Each arm of a small quadcopter stands on two of these uprights, so 240 are needed a year and they must be cheap and light. Take x outward along the upright from the hub's centre, and y up from the lower hub plate's top face.

The lower hub plate (y = 0) and the upper one (underside y = 30.2) both end at x = 64.5. Two motor decks begin at x = 119: the lower one's top face is at y = 10.2, the upper one's underside at y = 30.2.

All four plates are 2 mm thick, with slots 2.04 mm wide. The hub slots are centred at x = 53.5, 11.94 mm long below and 12.04 mm above. The deck slots are centred at x = 129 and 6.94 mm long. Only the upper hub plate must come off again: it is held down by bolts through four posts, 30 mm long, that stand between the hub plates.

The upright carries 2.5 N of thrust at x = 150. Three 1.5 mm motor leads are tied along one of each pair.

Thrust bends the arm upward, so the sheet stands on edge: 30.2 mm high at the hub, 20 mm at the motor, with an arched lower edge between. It is routed from 2 mm phenolic laminate, which is cheap and fits the slots.

Two windows with a slanted strut between them save mass. The chords that remain are about 4.2 mm deep or more. Direct load and local bending together give them about 4 MPa, against some 100 MPa that the laminate bears. The lower chord also takes the lead tie.

Hub tabs are 12 mm long and deck tabs 7 mm. That is a 0.06 mm press in the lower hub plate and the decks, and 0.04 mm of play in the upper plate. The tips are chamfered 0.4 mm all round to start them, so the piece is turned over once. Round reliefs beside each tab, cut into the shoulders, let the plates seat flat.

CAD program (CadQuery, mm):

```python
"""Arm web."""

import cadquery as cq

SIDES = (1, -1)
SHEET = 2  # as measured on the batch
LEAD_IN = 0.4
POST_L = 30
PINCH = 0.2  # the webs are this much taller than the posts, so that the post bolts spring the plates onto them
HUB_GAP = POST_L + PINCH
DECK_GAP = 20
HUB_CORNER_R = 64.5
INSIDE_R = 1  # the cutter leaves round corners
WEB_IN, WEB_OUT = 44, 136
WEB_RISE = HUB_GAP - DECK_GAP
ARCH_MID, ARCH_END = (90, 7.9), 118.5
WINDOW_TOP = 26
INNER_WINDOW = ((82.5, WINDOW_TOP), (HUB_CORNER_R, WINDOW_TOP), (HUB_CORNER_R, 4.8), (77, 9.1), (89.7, 12.4))
OUTER_WINDOW = ((116.6, 19), (116.6, WINDOW_TOP), (89.5, WINDOW_TOP), (95.5, 13.2), (102, 14), (109, 14.4))
WINDOW_NOSE_R, WINDOW_CHIN_R = 4, 10
HUB_TAB, DECK_TAB = (53.5, 12), (129, 7)  # middle and length
WEB_TABS = ((HUB_TAB, 0, -1), (HUB_TAB, HUB_GAP, 1), (DECK_TAB, HUB_GAP, 1), (DECK_TAB, WEB_RISE, -1))  # size, shoulder, up or down
ROOT_RELIEF_R = INSIDE_R

web = (
    cq.Workplane("XY")
    .moveTo(ARCH_END, WEB_RISE)
    .lineTo(WEB_OUT, WEB_RISE)
    .lineTo(WEB_OUT, HUB_GAP)
    .lineTo(WEB_IN, HUB_GAP)
    .lineTo(WEB_IN, 0)
    .lineTo(HUB_CORNER_R, 0)
    .threePointArc(ARCH_MID, (ARCH_END, WEB_RISE))
    .close()
    .extrude(SHEET)
)

for (x, length), y, way in WEB_TABS:
    reliefs = (
        cq.Workplane("XY")
        .pushPoints([(x + s * (length / 2 + ROOT_RELIEF_R), y) for s in SIDES])
        .circle(ROOT_RELIEF_R)
        .extrude(SHEET)
    )
    tab = (
        cq.Workplane("XY")
        .box(length, SHEET, SHEET, centered=(True, True, False))
        .faces(">Y" if way > 0 else "<Y")
        .edges()
        .chamfer(LEAD_IN)
        .translate((x, y + way * SHEET / 2, 0))
    )
    web = web.cut(reliefs).union(tab)

inner = (
    cq.Workplane("XY")
    .moveTo(*INNER_WINDOW[-1])
    .lineTo(*INNER_WINDOW[0])
    .lineTo(*INNER_WINDOW[1])
    .lineTo(*INNER_WINDOW[2])
    .threePointArc(*INNER_WINDOW[3:])
    .close()
    .extrude(SHEET)
    .edges("|Z")
    .fillet(INSIDE_R)
)

outer = (
    cq.Workplane("XY")
    .moveTo(*OUTER_WINDOW[-1])
    .lineTo(*OUTER_WINDOW[0])
    .lineTo(*OUTER_WINDOW[1])
    .lineTo(*OUTER_WINDOW[2])
    .lineTo(*OUTER_WINDOW[3])
    .threePointArc(*OUTER_WINDOW[4:])
    .close()
    .extrude(SHEET)
)
for corner, radius in zip((*OUTER_WINDOW[:4], OUTER_WINDOW[-1]), (WINDOW_NOSE_R, WINDOW_NOSE_R, INSIDE_R, INSIDE_R, WINDOW_CHIN_R)):
    outer = outer.edges("|Z").edges(cq.selectors.NearestToPointSelector((*corner, SHEET / 2))).fillet(radius)

result = web.cut(inner).cut(outer)
```
